- Clamps the outer ring of a servo motor's rear bearing, which fixes the shaft's axial position for brake and encoder.
- Datum: end face of the aluminium bearing hub; shaft axis.
- Bearing: outer ring Ø35, its face starting at Ø28.6. It stands 0.2 to 0.8 proud of the hub, depending on a shim.
- The inner ring and a circlip turning up to R10.8 must run free.
- Hub threads: three M3 at R22, at 60°, 180° and 300°.
- An encoder support has its legs outside R28.5. Its ring, R21 to R26, lies over the cap's screws, 7.25 above the hub's end face.
- Thrust on the outer ring: 240 N, toward the cap.
- Dry, inside the housing. 20,000 a year.

A flat ring does the whole job: mild steel S235, 2.5 mm thick, pierced and blanked in one die, then zinc-plated. It needs no machined step, because the bearing always stands proud of its hub and the cap lands on the ring first.

The bore is 29 mm. That keeps it just outside the start of the outer ring's face, while the circlip has over 3 mm of room. The outside is 55 mm, which leaves 3.8 mm of steel beyond the screw holes and stays 1 mm inside the encoder support's legs. With the thickest shim, the 3 mm high screw heads end 0.8 + 2.5 + 3 = 6.3 mm above the hub, which leaves 0.95 mm under the support's ring.

Three M3 screws pass through 3.4 mm holes. At 0.4 Nm of useful torque each pulls about 0.4 / (0.2 × 0.003) = 670 N. Together that is 2,000 N against 240 N of thrust, so the screws can be tightened gently and the ring is not bent more than it needs to be.

The model, in CadQuery:

```python
"""Bearing cap. z = 0 is its face on the bearing's outer ring, 0.2 to 0.8 above the hub's end face; Z points away from the hub."""

import cadquery as cq

CAP_D, CAP_BORE, CAP_T, CAP_HOLE = 55, 29, 2.5, 3.4  # clamps the outer ring
CAP_SCREW_R = 22
CAP_SCREWS = 3

result = (
    cq.Workplane("XY")
    .circle(CAP_D / 2)
    .circle(CAP_BORE / 2)
    .polarArray(CAP_SCREW_R, 180 / CAP_SCREWS, 360, CAP_SCREWS)
    .circle(CAP_HOLE / 2)
    .extrude(CAP_T)
)
```
